Each ice cream kiosk holds three of these side by side at 48 mm pitch, 900 a year, to store nearly 2 litres of nuts or sprinkles and feed them to an auger 22 mm across along the bottom. Measured from the auger's axis, the shelf lies 18.5 mm below and a common lid, 144 × 231 mm inside, rests on all three 250 mm above; a delivery tube of 28 mm outside diameter is fixed in the front wall and a 10 mm journal turns in the rear wall, 220 mm behind. Staff lift each bin out through an opening 280 mm high to fill and wash it, and it has to stand upright on a table.

A food bin that is washed often should have no seams, and 900 a year are enough for a mould. I choose polypropylene with 2 mm walls. It doesn't mind knocks or hot water, and the delivery tube can be welded into it.

The bottom is a round trough of 16.5 mm inside radius about the auger's axis, so toppings slide to the wire by themselves. Only the last of them don't: the wire turns 5.5 mm above the floor, and up to 50 ml stay under it until the bin is emptied and washed. All walls lean outward by 1° to release from the mould. The bin is then 45.7 mm wide at the top, which leaves 2.3 mm between neighbours. Its section of about 98 cm² over some 220 mm holds 2.1 litres, and at 268.5 mm high it passes the opening.

A round trough would roll over on a table, so four ribs reach down to its lowest line and give a stance 34 mm wide. Slides in the mould form the two holes: 28.1 mm for the tube, and 10.3 mm for the journal, which runs in the plain plastic.

The part in CadQuery (millimetres):

```python
"""Topping bin."""

import math
import cadquery as cq

BIN_R, BIN_H, BIN_Y, BIN_WALL, DRAFT = 18.5, 250, (10, 230), 2, 1
BIN_FOOT_X, BIN_FOOT_Y, BIN_FOOT_T = (8, 17), (30, 210), 1.2  # four ribs under the round trough, on which the bin stands upright
SPOUT_D = 28
AUGER_JOURNAL = 10
BIN_HOLES = (SPOUT_D + 0.1, AUGER_JOURNAL + 0.3)


def bin_body(inset, top):
    """The bin's outside, or with an inset its room: a round trough with drafted walls."""
    slope, r = math.tan(math.radians(DRAFT)), BIN_R - inset
    y0, y1 = BIN_Y[0] + inset, BIN_Y[1] - inset
    across = (
        cq.Workplane("XZ", origin=(0, y0 - 10, 0))
        .moveTo(-r, 0)
        .lineTo(-r - slope * top, top)
        .lineTo(r + slope * top, top)
        .lineTo(r, 0)
        .threePointArc((0, -r), (-r, 0))
        .close()
        .extrude(-(y1 - y0 + 20))
    )
    along = (
        cq.Workplane("YZ")
        .polyline([(y0 + slope * 30, -30), (y1 - slope * 30, -30), (y1 + slope * top, top), (y0 - slope * top, top)])
        .close()
        .extrude(30, both=True)
    )
    return across.intersect(along)


def bin_outside():
    body = bin_body(0, BIN_H)
    length = BIN_FOOT_X[1] - BIN_FOOT_X[0]
    growth = 2 * BIN_R * math.tan(math.radians(DRAFT))
    for side in (-1, 1):
        for y in BIN_FOOT_Y:
            foot = (
                cq.Workplane("XY", origin=(side * sum(BIN_FOOT_X) / 2, y, -BIN_R))
                .rect(length, BIN_FOOT_T)
                .workplane(offset=BIN_R)
                .rect(length + growth, BIN_FOOT_T + growth)
                .loft(ruled=True)
            )
            body = body.union(foot)
    return body


canister = bin_outside().cut(bin_body(BIN_WALL, BIN_H + 1))
for y, d in zip(BIN_Y, BIN_HOLES):
    canister = canister.cut(cq.Workplane("XZ", origin=(0, y, 0)).circle(d / 2).extrude(6, both=True))

result = canister
```
